The front of a slope mower needs a cover over its air-cooled petrol engine. It must let heat out, keep hands and branches away, and carry two lamps.

Datum: machine centre at ground level; y rearward, z up. The side plates' inner faces are at x ±307. The cover follows their edge: upright at y −437 from z 297 to 431, then sloping toward y −257, z 549, then on to y −43, z 565. The corner at y −257 is rounded to 720 mm. Separate side cheeks, welded on later, take the fixing bolts. Perforated mesh will back any openings in the curved top.

Each lamp is centred at x ±159, z 366 on the front face. It has two M6 studs 90 mm apart and a 13 mm socket between them.

Rain, sun and brush. 500 a year.

The side plates' edge curves in one direction only, so a flat sheet can follow it without a press tool. The hood is 2 mm DC01, laser cut, rolled to 720 mm at the crown and folded at the nose. A second fold turns the rear edge down by 27 mm, which stiffens it.

It is 612 mm wide and has 1 mm of room at each side plate, so it lifts out without scraping.

Ten vents let heat rise from the engine: four on each side and two in the middle. Together they open about 560 cm² before the mesh is added. All lie in the curved top, and their corners are rounded.

The front face stays flat for the lamps. Each gets two 6.6 mm holes for its studs and a 14 mm hole for its socket.

CAD program (build123d, mm):

```python
"""Hood."""

import math
from build123d import *

SIDES = (1, -1)  # left, right
COVER_T = 2
SIDE_T = 3
EDGE_BREAK = 0.3  # blanks too long for the tumbler are brushed on both faces before they are folded
CLEAR = {3: 3.4, 4: 4.5, 5: 5.5, 6: 6.6, 8: 9, 10: 11, 12: 13}  # clearance holes by thread
SIDE_X = 310
BAY_X = SIDE_X - SIDE_T
TOP_Z = 565
NOSE, CROWN, HOOD_END = (-437, 431), (-257, 549), (-43, TOP_Z)
CROWN_R = 720
HOOD_X, HOOD_CHIN_Z, HOOD_LIP = BAY_X - 1, 297, 27
HOOD_LINE = [(NOSE[0], HOOD_CHIN_Z), NOSE, (*CROWN, CROWN_R), HOOD_END, (HOOD_END[0], TOP_Z - HOOD_LIP)]
SIDE_VENT_X, VENT_CORNER = 169, 8
SLOT_VENT = [(-51, -20), (51, -20), (51, 20), (-51, 20)]
SIDE_VENTS = {-121: SLOT_VENT, -179: SLOT_VENT, -234: [(-58, -20), (51, -20), (51, 20), (-42, 20)],
              -328: [(-51, -42), (28, -42), (51, -14), (51, 42), (-51, 42)]}  # by y, outlines in the hood's face
MIDDLE_VENTS = {-230: [(-80, -19), (80, -19), (104, 19), (-104, 19)],
                -374: [(-125, -21, 5), (125, -21, 5), (125, -2, 5), (0, 42, 350), (-125, -2, 5)]}
LAMP_X = 159
LAMP_Z = 366
LAMP_SCREWS = 90
LAMP_SOCKET = (13, 8)


def corner_arcs(points, closed):
    """For each corner (u, v, radius) the start, middle and end of its rounding, and the centre."""
    out = []
    for k, point in enumerate(points):
        here = Vector(point[:2])
        if len(point) < 3 or not point[2] or not closed and k in (0, len(points) - 1):
            out.append((here, None, here, None))
            continue
        back, on = ((Vector(points[(k + step) % len(points)][:2]) - here).normalized() for step in (-1, 1))
        half, inward = math.acos(back.dot(on)) / 2, (back + on).normalized()
        leg, centre = point[2] / math.tan(half), here + inward * point[2] / math.sin(half)
        out.append((here + back * leg, centre - inward * point[2], here + on * leg, centre))
    return out


def rounded_face(points):
    arcs, edges = corner_arcs(points, True), []
    for (start, middle, end, _), following in zip(arcs, arcs[1:] + arcs[:1]):
        if middle is not None:
            edges.append(Edge.make_three_point_arc(start, middle, end))
        if (following[0] - end).length > 1e-6:
            edges.append(Edge.make_line(end, following[0]))
    face = Face(Wire(edges))
    return face if face.normal_at().Z > 0 else -face


def parallel(line, gap):
    """An open line moved to its right by gap, with the corner radii that follow from it."""
    ways = [(Vector(b[:2]) - Vector(a[:2])).normalized() for a, b in zip(line, line[1:])]
    out = []
    for point, before, after in zip(line, ways[:1] + ways, ways + ways[-1:]):
        right = Vector(before.Y + after.Y, -before.X - after.X) / (1 + before.dot(after))
        radius = point[2] + math.copysign(gap, before.cross(after).Z) if len(point) > 2 and point[2] else 0
        out.append((point[0] + gap * right.X, point[1] + gap * right.Y, max(radius, 0)))
    return out


class Outline(BaseSketchObject):
    """A polygon whose corners have radii of their own, or the common one."""

    def __init__(self, points, radius=0, mode=Mode.ADD):
        super().__init__(rounded_face([p if len(p) > 2 else (*p, radius) for p in points]), 0, None, mode)


class Folded(BaseSketchObject):
    """The section of a bent sheet that lies to the right of a line; bends have the inside radius given, or one thickness."""

    def __init__(self, line, thickness, radius=None, mode=Mode.ADD):
        near = [line[0]]
        for a, b, c in zip(line, line[1:], line[2:]):
            turns_right = (b[0] - a[0]) * (c[1] - b[1]) < (b[1] - a[1]) * (c[0] - b[0])
            near.append(b if len(b) > 2 else (*b, (radius or thickness) + thickness * turns_right))
        near.append(line[-1])
        super().__init__(rounded_face(near + parallel(near, thickness)[::-1]), 0, None, mode)


class Rod(BasePartObject):
    """A cylinder of diameter d from z0 to z1."""

    def __init__(self, d, z0, z1, mode=Mode.ADD):
        super().__init__(Solid.make_cylinder(d / 2, abs(z1 - z0), Plane.XY.offset(min(z0, z1))), (0, 0, 0), None, mode)


def both(size):
    return (-size / 2, size / 2)


def grid(across, along, x=0, y=0):
    """The corners of a rectangle about (x, y); a size of 0 leaves two."""
    return [(x + u, y + v) for u in dict.fromkeys(both(across)) for v in dict.fromkeys(both(along))]


def cut_edges(sheet, holes):
    """The edges of the outline and the cut-outs on both faces of a folded sheet, with or without those of its round holes."""
    owners = {}
    for face in sheet.faces():
        for edge in face.edges():
            owners.setdefault(edge, []).append(face)
    skin, rim = list(sheet.faces().sort_by(SortBy.AREA)[-2:]), []
    for face in skin:
        for edge in face.edges():
            other, middle = next(f for f in owners[edge] if f != face), edge @ 0.5
            if face.normal_at(middle).dot(other.normal_at(middle)) < 0.9:
                rim.append(edge)
            elif other not in skin:
                skin.append(other)
    return [edge for edge in rim if holes or not edge.is_closed]


CROWN_CENTRE = corner_arcs(HOOD_LINE, False)[2][3]


def hood_plane(x, y, hand=1):
    """The plane that touches the hood's crown at (x, y)."""
    sine = (y - CROWN_CENTRE.X) / CROWN_R
    out = Vector(0, sine, math.sqrt(1 - sine * sine))
    return Plane(Vector(x, CROWN_CENTRE.X, CROWN_CENTRE.Y) + out * CROWN_R, x_dir=(hand, 0, 0), z_dir=out * hand)


def hood_vents():
    return ([(hood_plane(hand * SIDE_VENT_X, y, hand), outline) for hand in SIDES for y, outline in SIDE_VENTS.items()]
            + [(hood_plane(0, y), outline) for y, outline in MIDDLE_VENTS.items()])


def hood_blank():
    with BuildPart() as hood:
        with BuildSketch(Plane.YZ):
            Folded(HOOD_LINE, COVER_T)
        extrude(amount=HOOD_X, both=True)
        for plane, outline in hood_vents():
            with BuildSketch(plane):
                Outline(outline, VENT_CORNER)
            extrude(amount=6, both=True, mode=Mode.SUBTRACT)
        for d, across in ((CLEAR[6], LAMP_SCREWS), (LAMP_SOCKET[0] + 1, 0)):
            with Locations(Plane.XZ), Locations(*[p for s in SIDES for p in grid(across, 0, s * LAMP_X, LAMP_Z)]):
                Rod(d, -NOSE[0], -NOSE[0] - COVER_T, Mode.SUBTRACT)
    return hood.part


blank = hood_blank()
open_holes = False

with BuildPart() as sheet:
    add(blank)
    chamfer(cut_edges(sheet.part, open_holes), EDGE_BREAK)

result = sheet.part
```
